The rear body closes an optical plug from behind, backs up its spring and passes a 50 N cable pull to the housing. Sizes in mm, measured back from the plug's nose.

- Housing: bore 3.5 at 7.0, widening to 3.61 at its end, 12.9. Side windows from 8.4 to 9.7, 2.6 tall; top slit 1.2 wide. Outside 4.47 square.
- Ferrule flange: back face at 5.6; stop it after 1.4 of travel.
- Spring: 2.35 across, rear end at 11.8. A 1.4 tube slides through behind it.
- Brass crimp post: from 15.0 to 25.0, 2.5 across, with a hexagon head 2.8 across flats and 1.0 long. It must neither pull out nor turn.
- Duplex clip: covers 14.2 to 19.6 on a 4.47 square, pressed on from above. It needs a front stop, and a hold for side keys 1.4 long centred at 16.9. The next plug is 6.25 away.
- Flame rating V-0; two million a year.

I mould it in V-0 polyamide 6 directly over the post. The plastic closes behind the hexagon head, which then holds against pull and twist with no further fastening.

The spigot is 3.44 mm across and starts at 7.0, so its mouth is the flange's stop. Two side barbs snap into the windows. Each is 2.2 mm tall with 0.35 mm of engagement, so 50 N gives 50 / (2 x 2.2 x 0.35) = 32 MPa on their square backs. A 1.0 mm key in the top slit lets the body in one way up.

The spring pocket is 2.5 mm at its floor and widens toward the mouth for the core; a 1.7 mm passage leads on to the post. Outside, upright grooves 1.8 mm long and 0.4 mm deep take the clip's keys and leave them free to slide down into place. Small tabs ending at 14.2 stop the clip. They stand out 0.8 mm, which keeps them short of the midline between the plugs.

CAD program (CadQuery, mm):

```python
"""Rear body."""

from math import cos, radians, tan
import cadquery as cq

FORWARD = (False, True, True)
DRAFT = 0.55
SLOPE = tan(radians(DRAFT))
FRAME = 4.47
FRAME_R = 0.4
HALF = FRAME / 2
FRAME_END, LEAD, PLAY = 13.0, 0.3, 0.2  # the play between mouldings is twice their tolerance
WINDOW_X, WINDOW_END, WINDOW_H = 8.4, 9.7, 2.6  # sized for the rear body's barbs
BORE_D = 3.5
TRAVEL = 1.4
FLANGE_END = 5.6
SPRING_D = 2.35
SPRING_END = 11.8
TAB_OUT, TAB_H = 0.8, 1.0
SPIGOT_X, SPIGOT_D, POCKET_D, PASSAGE_D = FLANGE_END + TRAVEL, BORE_D - 0.06, SPRING_D + 0.15, 1.7
KEY_W, BARB, BARB_LAND = 1.0, 0.35, 0.25
RECESS_X, RECESS_END, RECESS_DEEP = 16.0, 17.8, 0.4
CLIP_X = 14.2
CLIP_END = 19.6
POST_X = 15.0
POST_L = 10.0
POST_D = 2.5
POST_LEAD = 0.2
HEAD_AF = 2.8
HEAD_L = 1.0
GROOVE_D, GROOVE_W, GROOVES = 2.2, 0.8, (22.0, 23.6)
POST_END = POST_X + POST_L


def across(x):
    return cq.Workplane("YZ", origin=(x, 0, 0))


def turned(outline):
    """The round body of an outline of (x, radius)."""
    return cq.Workplane("XY").polyline(outline).close().revolve(360, (0, 0, 0), (1, 0, 0))


def bore_r(x):
    """The housing's bore widens toward its mouth."""
    return BORE_D / 2 + (x - SPIGOT_X) * SLOPE


def post_room():
    """The post's skin: its hexagon head keys it in the rear body against pull and twist, and two grooves hold the yarn."""
    r, root, half = POST_D / 2, GROOVE_D / 2, GROOVE_W / 2
    grooves = [(at + x, y) for at in GROOVES for x, y in ((-half, r), (-half, root), (half, root), (half, r))]
    post = turned([(POST_X, 0), (POST_X, r), *grooves, (POST_END - POST_LEAD, r), (POST_END, r - POST_LEAD), (POST_END, 0)])
    head = across(POST_X).polygon(6, HEAD_AF / cos(radians(30))).extrude(HEAD_L)
    return post.union(head)


def pocket_core():
    # Spring pocket and the passage to the post
    return turned([(SPIGOT_X, 0), (SPIGOT_X, POCKET_D / 2 + (SPRING_END - SPIGOT_X) * SLOPE), (SPRING_END, POCKET_D / 2),
                   (SPRING_END, PASSAGE_D / 2 + (POST_X - SPRING_END) * SLOPE), (POST_X, PASSAGE_D / 2), (POST_X, 0)])


r, crest = SPIGOT_D / 2, bore_r(WINDOW_END)

# two barbs, curved like the housing's bore
barb = (
    turned([(WINDOW_X, 0), (WINDOW_X, r - BARB - 0.05), (WINDOW_END - BARB_LAND, crest), (WINDOW_END, crest), (WINDOW_END, 0)])
    .translate((0, BARB, 0))
    .intersect(cq.Workplane("XY").box(2 * FRAME_END, FRAME, WINDOW_H - 2 * PLAY))
)

# The spigot's mouth stops the ferrule's flange; under a side pull its shoulder comes to bear on the housing
spigot = turned([(SPIGOT_X, 0), (SPIGOT_X, r - 0.1), (SPIGOT_X + LEAD, r), (FRAME_END, r + (FRAME_END - SPIGOT_X) * SLOPE), (FRAME_END, 0)])

# the key lets it in one way up
key = (
    cq.Workplane("XY", origin=(SPIGOT_X + LEAD, 0, HALF / 2))
    .box(FRAME_END - SPIGOT_X - LEAD, KEY_W, HALF, centered=FORWARD)
)

frame = (
    across(FRAME_END)
    .rect(FRAME, FRAME)
    .extrude(CLIP_END - FRAME_END)
    .edges("|X").fillet(FRAME_R)
    .faces(">X").edges().chamfer(LEAD)
)

# the tabs that stop the clip
tabs = (
    cq.Workplane("XY", origin=(FRAME_END, 0, TAB_H / 2 - HALF))
    .box(CLIP_X - FRAME_END, 2 * (HALF + TAB_OUT), TAB_H, centered=FORWARD)
    .edges("|Y").fillet(0.25)
)

# upright grooves for the clip's keys
recesses = (
    cq.Workplane("XY")
    .pushPoints([(RECESS_X, -HALF), (RECESS_X, HALF)])
    .box(RECESS_END - RECESS_X, 2 * RECESS_DEEP, FRAME, centered=FORWARD)
)

result = (
    barb.union(barb.mirror("XZ"))
    .union(spigot)
    .union(key)
    .union(frame)
    .union(tabs)
    .cut(recesses)
    .cut(pocket_core())
    .cut(post_room())
)
```
